- Upper floor of a reception robot's base: carries mast and electronics. 120 a year. Datum: centre, y to the rear.
- Below: four posts, M8, (±130, ±85).
- Mast foot: M8 at (±50, ±50); a shove at the head brings 116 N m.
- Battery, 170 × 54, lifts through at (0, 97); its strap: M4 (±98, 97).
- Scanner: M3, from below, (±20, -236 ±20).
- Circuit board: M3, x 93 and 183, y 0, ±70.
- M4: host (-132 ±36, ±68); drivers (±53 ±44, -160); converter (-62 ±36, 158); relay (2, 175); terminals (48, 193), (88, 135); rear panel (0 and ±104, 220); shell stays, 196 out at 40, 90, 140, 220, 270, 320° from the front.
- Leads with plugs 20.4 across, in grommets: (±36, -92), (92, -112), (±164, 108).
- Air rises from below. Shell leaves radius 285.

This is a pegboard that also anchors a mast, so I use one flat 4 mm plate of S235, laser-cut and powder coated. All units but the scanner screw into threads in the plate from above, so nobody has to reach under it with a nut.

The mast is different. 116 N m over a pitch of 100 pulls with about 580 N on each of two screws, and M8 has only three turns in 4 mm. Its four holes are 10.5 wide, for clinch nuts pressed in from below, which the screws pull into the plate.

The outline is a disc of 444, with a tab 90 wide for the scanner and a rear part 224 wide for the panel. The battery's slot has 1.5 of room on each side. Grommet holes of 30 leave a bore that passes the plugs. Two slots of 34 × 16 let air through.

The battery slot begins only 18.5 behind the mast's rear screws, which weakens the plate there. How far the mast sways is to be tested.

CAD program (build123d, mm):

```python
"""Deck."""

import math
from build123d import *

BATTERY = (170, 54, 200)
BATTERY_Y = 97
STRAP_SCREW_X = 98
STRAP_HOLES = [(side * STRAP_SCREW_X, BATTERY_Y) for side in (1, -1)]
POSTS = [(x, y) for x in (130, -130) for y in (-85, 85)]
DECK_T = 4
DECK_R = 222
STAY_ANGLES = (40, 90, 140, 220, 270, 320)
STAY_FOOT_R = 196
BOARD_AT = (138, 0)
BOARD_HOLES = [(x, y) for x in (-45, 45) for y in (-70, 0, 70)]
HOST_AT = (-132, 0)
HOST_HOLES = [(x, y) for x in (-36, 36) for y in (-68, 68)]
DRIVERS_AT = [(53, -160), (-53, -160)]
DRIVER_HOLES = [(-44, 0), (44, 0)]
CONVERTER_AT = (-62, 158)
CONVERTER_HOLES = [(-36, 0), (36, 0)]
RELAY_AT = (2, 152)
RELAY_HOLES = [(0, 23)]
BUS_AT = (68, 164)
BUS_HOLES = [(-20, 29), (20, -29)]
SCANNER_AT = (0, -236)
SCANNER_HOLES = [(x, y) for x in (-20, 20) for y in (-20, 20)]
DECK_GROMMETS = {"left": (36, -92), "right": (-36, -92), "rim": (92, -112), "left rear": (164, 108), "right rear": (-164, 108)}
GROMMET_HOLE = 30
CLINCH_HOLE = 10.5
PANEL_Y = 238
PANEL_W = 224
PANEL_FOOT_HOLES = [(x, -18) for x in (-104, 0, 104)]
FOOT_PITCH = 100
CLEAR = {3: 3.4, 4: 4.5, 5: 5.5, 6: 6.6, 8: 9}
CUT = Mode.SUBTRACT


def sin(angle):
    return math.sin(math.radians(angle))


def cos(angle):
    return math.cos(math.radians(angle))


def around(radius, angle, *z):
    """The point at that angle from the front, toward +x."""
    return (radius * sin(angle), -radius * cos(angle), *z)


def square(pitch):
    return [(x * pitch / 2, y * pitch / 2) for x in (-1, 1) for y in (-1, 1)]


def shifted(centre, points):
    return [(centre[0] + x, centre[1] + y) for x, y in points]


MODULE_HOLES = [*shifted(HOST_AT, HOST_HOLES), *(p for at in DRIVERS_AT for p in shifted(at, DRIVER_HOLES)),
                *shifted(CONVERTER_AT, CONVERTER_HOLES), *shifted(RELAY_AT, RELAY_HOLES), *shifted(BUS_AT, BUS_HOLES),
                *(around(STAY_FOOT_R, a) for a in STAY_ANGLES), *shifted((0, PANEL_Y), PANEL_FOOT_HOLES)]
DECK_TAPS = {3: shifted(BOARD_AT, BOARD_HOLES), 4: MODULE_HOLES + STRAP_HOLES}


def holes(points, d):
    """Cuts round holes in the sketch that is open."""
    with Locations(*points):
        Circle(d / 2, mode=CUT)


def tapped(taps):
    for size, points in taps.items():
        holes(points, size)


with BuildPart() as deck:
    with BuildSketch():
        Circle(DECK_R)
        with Locations((0, PANEL_Y / 2)):
            RectangleRounded(PANEL_W, PANEL_Y, 8)
        with Locations(SCANNER_AT):
            RectangleRounded(90, 64, 10)
        with Locations((156, -104), (-156, -104)):  # air rises through these
            SlotOverall(34, 16, rotation=90, mode=CUT)
        with Locations((0, BATTERY_Y)):
            RectangleRounded(BATTERY[0] + 3, BATTERY[1] + 3, 7, mode=CUT)
        holes(POSTS, CLEAR[8])
        holes(square(FOOT_PITCH), CLINCH_HOLE)
        holes(DECK_GROMMETS.values(), GROMMET_HOLE)
        holes(shifted(SCANNER_AT, SCANNER_HOLES), CLEAR[3])
        tapped(DECK_TAPS)
    extrude(amount=DECK_T)

result = deck.part
```
